At each end of each rail of our transfer cart's track stands an end stop. This part ties it to the concrete and also holds the rail's last pair of clips.

Measure from the rail's end, on its centre line. The clip studs are welded on at 90 mm either side, 150 mm before the end; the clips are 55 mm wide and reach 133 mm out. The rail's other supports are 12 mm thick. The stop's upright, 150 wide and 20 thick, starts 13 mm behind the end, with a gusset running 220 mm further back. A buffer pushes it away from the rail with 31 kN, 177 mm above the floor. On two of the four, a switch target stands 135 to 185 mm to one side, as far as 170 mm behind the end. The rail's foot, 92 mm wide and 15 mm above the floor, can be bare and live for its last 80 mm. Free floor: 350 mm behind, 220 mm each side. 240 a year.

The buffer tries to tip the stop backward, so the base needs length behind the rail and anchors near the front. It is laser-cut from 12 mm S355, matching the other rail supports, and runs 300 mm behind the rail's end.

Four 22 mm holes take M20 resin anchors. The front pair lies in line with the upright, 277 mm from the rear edge. Each anchor there pulls about 31 x 177 / (2 x 277) = 10 kN. The rear pair is 45 mm from that edge.

In front, the plate reaches 187.5 mm under the rail, which leaves a 75 mm strip for the clips. Between strip and rail end a 140 x 112.5 mm window keeps steel away from the bare, live foot, with 24 mm to spare on each side, but only 3 mm of height at the rail's very end. The 380 mm width carries the switch target on either side, so all four bases are the same.

The model, in FreeCAD:

```python
"""Stop base."""

import FreeCAD as App
import Part
from FreeCAD import Vector

SOLE_L, SOLE_W, SOLE_T = 380, 75, 12
SOLE_END = 150  # the last clips stand this far from each end of a rail, on the end stop's base
BUMPER_T = 20
BASE_L = 300
ANCHOR_X = 115
ANCHOR_EDGE = 45
ANCHOR_HOLE = 22
RAIL_PAD_W = 140
RAIL_PAD_T = 10
RAIL_PAD_GAP = 3
BUMPER_AT = RAIL_PAD_GAP + RAIL_PAD_T  # from the rail's end
SIDES = (-1, 1)


def rod(d, z0, z1):
    """A round bar along z."""
    return Part.makeCylinder(d / 2, abs(z1 - z0), Vector(0, 0, min(z0, z1)))


def rounded_plate(width, y0, y1, r):
    """A plate of the sole's thickness, centred on x = 0, with rounded corners."""
    plate = Part.makeBox(width, y1 - y0, SOLE_T, Vector(-width / 2, y0, 0))
    corners = [e for e in plate.Edges if e.BoundBox.ZLength > SOLE_T / 2]
    return plate.makeFillet(r, corners)


ANCHOR_HOLES = [(s * ANCHOR_X, y) for y in (BUMPER_AT + BUMPER_T / 2, BASE_L - ANCHOR_EDGE) for s in SIDES]

base = rounded_plate(SOLE_L, -SOLE_END - SOLE_W / 2, BASE_L, 10)
# a window keeps the rail's bare end clear
base = base.cut(rounded_plate(RAIL_PAD_W, -SOLE_END + SOLE_W / 2, 0, 10))
for x, y in ANCHOR_HOLES:
    base = base.cut(rod(ANCHOR_HOLE, 0, SOLE_T).translated(Vector(x, y, 0)))

result = base
Part.show(result)
```
